- Shields the hydraulic cylinder on the left of an excavator's arm, and a sensor cable beside it, from falling stone.
- Measure from the guard's front end, the arm's centre plane and the guard's top face.
- The arm's side carries it, and a 12 mm end plate, 95 mm deep, is welded across its front, to guard and arm. The arm's side stands 150 mm from the centre plane over the front 220 mm, then slopes out evenly to 202 mm at 1,180 mm back.
- The cylinder's eye reaches 325 mm out. Its pin, end cap and screws reach 346 mm, and its barrel, 135 mm across, 347.5 mm.
- That pin lies 92 mm back and 167 mm down. Fitters draw it out sideways, with its 110 mm cap.
- A work lamp, 104 mm across, shines forward from 88 mm behind the guard. Its middle lies 368 mm out and 33 mm above the level of the top face.
- Stay within 450 mm of the centre plane, so that the arm can work close to a wall.
- Knocks, grit and water; no steady load.
- Ten needed each year.

Stones come from above and from the side, so the guard needs a roof and an outer wall. One 10 mm S355 plate bent once gives both. The bend also stiffens the free edge, which a flat shelf would leave to flap.

The roof is 1,180 mm long. Its inner edge is cut to the taper of the arm's side and welded there. The outer face stands 415 mm from the centre plane. Inside the plate that leaves 405 − 347.5 = 57.5 mm beside the cylinder's barrel, room for a dent before anything touches, and it stays within the 450 mm allowed.

The wall hangs 250 mm down, past the pin's axis at 167 mm. A 124 mm hole there lets the pin and its 110 mm cap come out without removing the guard. The outer wall covers the front 830 mm, and the roof narrows behind it, which leaves the lamp's light a way down. But the roof's edge runs in to 335 mm at the rear, and over the last 124 mm the barrel sticks out from under it, by up to 347.5 − 335 = 12.5 mm. Falling stone can hit it there, so the cut's rear corner must move out from 335 to 350 mm. The lamp reaches 368 + 52 = 420 mm, so 70 mm of its width still lies clear of the roof's rear corner. The bend has an outer radius of 35 mm.

CAD program (CadQuery, mm):

```python
"""Left wing."""

import math
import cadquery as cq

ARM_FLARE = [(470, 205), (1480, 150)]  # half width of the arm at these distances from its pivot, from which ARM_EYE and WING_END are measured too
ARM_EYE = (1620, -70)
WING_END, WING_LENGTH, WING_HALF, WING_DEPTH, WING_FALL, WING_T = (1700, 103), 1180, 415, 250, 4, 10
BEND = 35


def height(a, b, u):
    """Where the line from a to b passes u."""
    return a[1] + (b[1] - a[1]) * (u - a[0]) / (b[0] - a[0])


WING = cq.Location((WING_END[0], 0, WING_END[1]), (0, 1, 0), -WING_FALL)


def wing_edge():
    """Where a side guard meets the arm, in the guard's own frame."""
    stretch = math.cos(math.radians(WING_FALL))
    start = WING_END[0] - WING_LENGTH - 30
    return [
        ((x - WING_END[0]) / stretch, y + 0.1)
        for x, y in (
            (start, height(*ARM_FLARE, start)),
            (ARM_FLARE[1][0], ARM_FLARE[1][1] + 0.3),
            (WING_END[0] + 30, ARM_FLARE[1][1]),
        )
    ]


WING_PORT = (WING.inverse * cq.Location((ARM_EYE[0], 0, ARM_EYE[1]))).toTuple()[0]

plate = (
    cq.Workplane("YZ", origin=(-WING_LENGTH, 0, 0))
    .moveTo(100, 0)
    .lineTo(WING_HALF - BEND, 0)
    .tangentArcPoint((WING_HALF, -BEND), relative=False)
    .lineTo(WING_HALF, -WING_DEPTH)
    .lineTo(WING_HALF - WING_T, -WING_DEPTH)
    .lineTo(WING_HALF - WING_T, -BEND)
    .tangentArcPoint((WING_HALF - BEND, -WING_T), relative=False)
    .lineTo(100, -WING_T)
    .close()
    .extrude(WING_LENGTH)
)

arm_side = (
    cq.Workplane("XY")
    .polyline([*wing_edge(), (30, 0), (-WING_LENGTH - 30, 0)])
    .close()
    .extrude(2 * WING_DEPTH, both=True)
)

outer_corner = (
    cq.Workplane("XY")
    .polyline([(-WING_LENGTH - 1, 335), (-830, WING_HALF - 45), (-830, 450), (-WING_LENGTH - 1, 450)])
    .close()
    .extrude(2 * WING_DEPTH, both=True)
)

# for the cylinder's pin
port = (
    cq.Workplane("XZ")
    .center(WING_PORT[0], WING_PORT[2])
    .circle(124 / 2)
    .extrude(-2 * WING_HALF)
)

result = plate.cut(arm_side).cut(outer_corner).cut(port)
```
